The hand of a manipulator tilts on two stub pivots that stick out of its wrist block. This is the one on the side where the tilting link pulls.

Distances are along the pivot's axis, from the block's middle:

- The aluminium block has a 25 mm bore, open to its flank at 69 mm. Bearings inside the block take up the first 34 mm.
- A 10 mm drilled hole for a slotted spring pin crosses that bore at 53 mm.
- Lever plates with 25 mm holes stand at 69 to 75 and at 135 to 141 mm.
- Between them the forearm's boss, 56 mm long, turns on the pivot in greased bronze bushes.
- The radial load reaches about 10 kN. The levers, not the pivot, carry the torque.
- The pivot must not creep out.

One is required.

The pivot rests in the block and inner lever at one end and in the outer lever at the other, so it is a beam and not a cantilever. With 10 kN spread over the 56 mm boss it bends with 5 × (33 − 14) = 95 N m. At 25 mm diameter that is 62 MPa.

It is a plain bar without shoulders, 24.95 mm across and 107 mm long, turned from 42CrMo4, which is harder and tougher than plain structural steel. It starts at 38 mm, clear of the bearings by 4, sits 31 mm deep in the block, and ends 4 mm beyond the outer lever. Chamfers of 1 mm lead it through the bushes.

A drilled 10 mm cross hole, 15 mm from the inner end, lines up with the block's. The pin in it only keeps the trunnion from creeping out, because the levers take the torque.

The part in FreeCAD (millimetres):

```python
"""Lever trunnion. Z runs outward from its inner end, which lies 38 mm from the block's middle."""

import FreeCAD as App
import Part
from FreeCAD import Vector

THROUGH = 2000
RUN_PLAY = 0.05  # off the shaft of a running fit
MAIN_PIN = 25
LUG_T = 6
WIDE_GAP = 60
FOREARM_OUT = 105
DOWEL_D = 10
DOWEL_OUT = 53
TRUNNION_IN = 38

TRUNNION_L = FOREARM_OUT + WIDE_GAP / 2 - TRUNNION_IN


def lever_trunnion_blank():
    radius = (MAIN_PIN - RUN_PLAY) / 2
    top = TRUNNION_L + LUG_T + 4
    lead = 1
    profile = Part.makePolygon([
        Vector(0, 0, 0),
        Vector(radius - lead, 0, 0),
        Vector(radius, 0, lead),
        Vector(radius, 0, top - lead),
        Vector(radius - lead, 0, top),
        Vector(0, 0, top),
        Vector(0, 0, 0),
    ])
    return Part.Face(profile).revolve(Vector(0, 0, 0), Vector(0, 0, 1), 360)


blank = lever_trunnion_blank()

dowel_hole = Part.makeCylinder(
    DOWEL_D / 2, THROUGH, Vector(0, -THROUGH / 2, DOWEL_OUT - TRUNNION_IN), Vector(0, 1, 0)
)

result = blank.cut(dowel_hole)
Part.show(result)
```
